- Leads a 6 mm cable up through a lift's moving piston to a coil of cable above it, so that the piston never touches the cable.
- Stands in a round seat, 20.3 across and 13 deep, in the lift's aluminium base. Datum: the floor of that seat. A 16 mm hole goes on down from it.
- The piston slides past it with a 23 mm hole. The piston's top stands at 73 when lowered and 573 when raised.
- The coil needs 110 above the conduit's end. The cap over it comes down to 709.
- The robot shakes it sideways with about 1 g.
- Dry, inside a closed column.
- Quantity: 100 a year.

A plain tube is enough. The seat sets its outside at 20, and a 2 mm wall leaves a 16 mm bore that runs on from the hole below without a step. The 6 mm cable pulls through it easily.

The length is the real choice. The end must stay above the piston at 573, and leave the coil its 110 under the cap, so it may lie between 573 and 599. At 585 it stands 12 clear of the raised piston.

The piston's hole leaves 1.5 all round. The tube stands free for 572, and 1 g sideways bends its end by only about 0.12 mm. The seat's play matters more: 0.3 over a depth of 13 lets the tube lean until its end is about 13 off, and the piston would hit it. So a jig must hold the tube upright, with its end within 0.5 of its place, until the compound has set. Then they don't touch.

Aluminium 6063 is a stock tube, sawn to length. It needs no coating in a dry column, and bonds into the base with a gap-filling retaining compound, made for a play of 0.3. Both ends are deburred for the cable's sake.

The part in build123d (millimetres):

```python
"""Conduit. z counts from the ground under the robot, so the floor of the seat lies at z = 185."""

from build123d import *

SHEET, PANEL = 2, 3  # covers and brackets; plates that carry boxes
BELLY_Z = 120
TUBE = 30
LOW_Z = BELLY_Z + SHEET + TUBE / 2
FLOOR_Z = LOW_Z + TUBE / 2 + PANEL
FOOT_H = 26
BASE_Z = FLOOR_Z + FOOT_H
CONDUIT_D = 20
CONDUIT_WALL = 2
CONDUIT_TOP = 770


def turned(*profile, mode=Mode.ADD):
    """Revolves a profile of (diameter, z) about z; a third number chamfers that corner."""
    points, outline = [Vector(p[0] / 2, p[1]) for p in profile], []
    for k, (point, corner) in enumerate(zip(points, profile)):
        beside = (points[k - 1], points[(k + 1) % len(points)])
        outline += [point + (other - point).normalized() * corner[2] for other in beside] if len(corner) > 2 else [point]
    with BuildSketch(Plane.XZ) as section:
        Polygon(*outline, align=None)
    revolve(section.sketch, Axis.Z, mode=mode)


def ring(outside, bore, z0, z1):
    turned((bore, z0), (outside, z0), (outside, z1), (bore, z1))


with BuildPart() as conduit:
    ring(CONDUIT_D, CONDUIT_D - 2 * CONDUIT_WALL, BASE_Z + 4, CONDUIT_TOP)

result = conduit.part
```
